Side wall of a mast that stands in front of a car seat's backrest. Two are used, 110 mm apart inside, and one design must serve both. Datum: the mast's foot; z up along it, x away from the backrest.

- Foot: M10 bolts to a link at (13, −15), (62, −54) and (8, −80).
- Head: a block between the walls, up to z = 292, with M6 threads at x = −27 and 16, z = 247 and 284.
- Outside: a backrest support, adjustable, on M6 screws at x = −27 and 16, z = 153.
- Inside one wall: a small valve with M4 threads at x = −32.5, z = 117 and 138. The support covers the heads of its screws.
- A clamp yoke moves between the walls; its underside is at z = 357 on a gripped seat, 105 mm higher with the clamp open, and can follow a yielding backrest 40 mm down. The clamp closes only while the operator holds two buttons, one with each hand; once it grips, it keeps pulling. Its saddle passes behind x = −56. A front plate lies on x = 35.
- Load on the pair: 1.1 kN toward the backrest at z = 385.
- Beside cloth: no rust or flaking paint.
- 60 a year.

Bare stainless answers the cloth: 304 sheet, 6 mm, laser-cut and passivated, with no paint to chip.

The wall is 80 mm deep, from x = −45 to the front plate, which leaves 11 mm to the moving saddle. At the foot the pair sees 1.1 kN × 385 mm = 424 N m. Each wall has a modulus of 6 × 80² / 6 = 6,400 mm³, so the stress is 33 MPa.

Below z = 0 the outline steps forward to x = 80, to reach the three link bolts. They are spread in a triangle so that they take the moment as a couple.

The top ends at z = 346. On a gripped seat this leaves an 11 mm gap under the yoke. The walls are no finger guard: with the clamp open the gap is 116 mm, and a finger over the edge needs 25 mm to escape crushing. The two buttons keep the operator's hands away while the yoke comes down; nobody else may touch the mast then. Fingers stay out of the gap on a gripped seat too, since the yoke can still sink past the edge.

The support's M6 threads are cut in the wall, so no nuts are needed inside. The valve's M4 holes are countersunk, which lets the support lie flat over them. The second wall carries the same holes unused, and one part number serves both sides.

The part in CadQuery (millimetres):

```python
"""Mast side."""

import cadquery as cq

MAST_BACK = -45
MAST_FRONT = 35
MAST_H = 346
MAST_T = 6
MAST_BOLTS, MAST_SCREW_X = [(13, -15), (62, -54), (8, -80)], (-27, 16)
HEAD_BLOCK_ROWS = (247, 284)
HOOK_BODY = (-44, -21, 103, 148)
WING_Z = 173
WING_SLOT = (-44, 23, 20)
CLEAR = {4: 4.5, 5: 5.5, 6: 6.6, 8: 9, 10: 11, 12: 13.5, 16: 17.5, 20: 22}

MAST_SCREWS = [(x, z) for x in MAST_SCREW_X for z in HEAD_BLOCK_ROWS]
WING_SCREWS = [(x, WING_Z - WING_SLOT[2]) for x in MAST_SCREW_X]
HOOK_SCREWS = [(sum(HOOK_BODY[:2]) / 2, z) for z in (HOOK_BODY[2] + 14, HOOK_BODY[3] - 10)]

(_, _), (toe, toe_z), (_, heel_z) = MAST_BOLTS
foot = [(-14, heel_z - 17), (toe + 18, heel_z - 17), (toe + 18, toe_z + 14)]

side = (
    cq.Workplane("XZ")
    .polyline([(MAST_BACK, MAST_H), (MAST_BACK, 10), *foot, (MAST_FRONT, 0), (MAST_FRONT, MAST_H)])
    .close()
    .extrude(-MAST_T)
)

# corners of the foot, then the two where it meets the mast
side = (
    side.edges("|Y")
    .edges(cq.selectors.BoxSelector((-15, -1, heel_z - 18), (toe + 19, MAST_T + 1, toe_z + 15)))
    .fillet(12)
)
side = (
    side.edges("|Y")
    .edges(cq.selectors.BoxSelector((MAST_BACK - 1, -1, -1), (MAST_FRONT + 1, MAST_T + 1, 11)))
    .fillet(20)
)

side = (
    side.copyWorkplane(cq.Workplane("XZ"))
    .pushPoints(MAST_BOLTS)
    .hole(CLEAR[10])
    .pushPoints(WING_SCREWS)
    .hole(6)  # thread at its major diameter
    .pushPoints(MAST_SCREWS)
    .hole(CLEAR[6])
)

# For an ISO 10642 head, under the backrest support
side = (
    side.copyWorkplane(cq.Workplane("ZX", origin=(0, MAST_T, 0)))
    .pushPoints([(z, x) for x, z in HOOK_SCREWS])
    .cskHole(CLEAR[4], 2 * 1.12 * 4, 90)
)

result = side
```
